We need the floor and both long walls of a diesel tank that lies in the skid of a generator set. The finished tank must hold at least 1200 L to the brim.

Take the tank's underside as zero height and its front end as zero length. It rests on two cross strips, 80 wide, centred at 250 and 3250. The skid's webs are 1908 apart. Lengthwise there is room from -17 to 3557. Cross members pass overhead at 223, and a flat 4 mm lid has to fit below them. Two end walls and three slosh baffles, all 3 mm plate, stand across the inside and are welded in, as is the lid.

It carries about 1.1 t of fuel, with slosh and engine vibration, and some water will collect at the bottom. 150 a year.

The space is wide and low, so the tank has to use nearly all of its width. Floor and walls are one folded blank of S235, 3 mm thick. Flat, it measures 1848 for the floor, 2 × 198 for the walls and 2 × 14.5 for the bends, so 2273 by 3500. Such sheet is sold only up to about 2000 wide. Two pieces, 1550 and 1950 long, are therefore laser-cut, butt-welded with full penetration, ground flush and then folded up as one along both sides. Their seam runs across the tank 1550 from its front end, clear of the strips and the baffles. Floor and walls then have no seam along their lower edges, where water collects. Besides the cross seam, only the ends and the top are left to weld and leak-test.

The tub is 1870 wide, which leaves 19 mm to each web. Its walls are 209 high. With the 4 mm lid that makes 213, 10 below the cross members. At 3500 long it holds 1.864 × 3.494 × 0.206 m = 1340 L.

Between the strips the two upright walls work as beams. The folds have an inside radius of 8, and the end walls and baffles are rounded to match. There are no holes: every connection goes through the lid or an end wall.

The part in CadQuery (millimetres):

```python
"""Tank tub."""

import cadquery as cq

FLOOR_T = 4
TANK_X, TANK_W, TANK_H, TANK_T = (1100, 4600), 1870, 213, 3
TANK_L = TANK_X[1] - TANK_X[0]
TANK_R = 8

TANK_WALL_H = TANK_H - FLOOR_T

inside = (
    cq.Workplane("XY", origin=(0, 0, TANK_T))
    .box(TANK_L, TANK_W - 2 * TANK_T, TANK_WALL_H - TANK_T, centered=(False, True, False))
    .edges("|X and <Z")
    .fillet(TANK_R)
)

tub = (
    cq.Workplane("XY")
    .box(TANK_L, TANK_W, TANK_WALL_H, centered=(False, True, False))
    .edges("|X and <Z")
    .fillet(TANK_R + TANK_T)
    .cut(inside)
)

result = tub
```
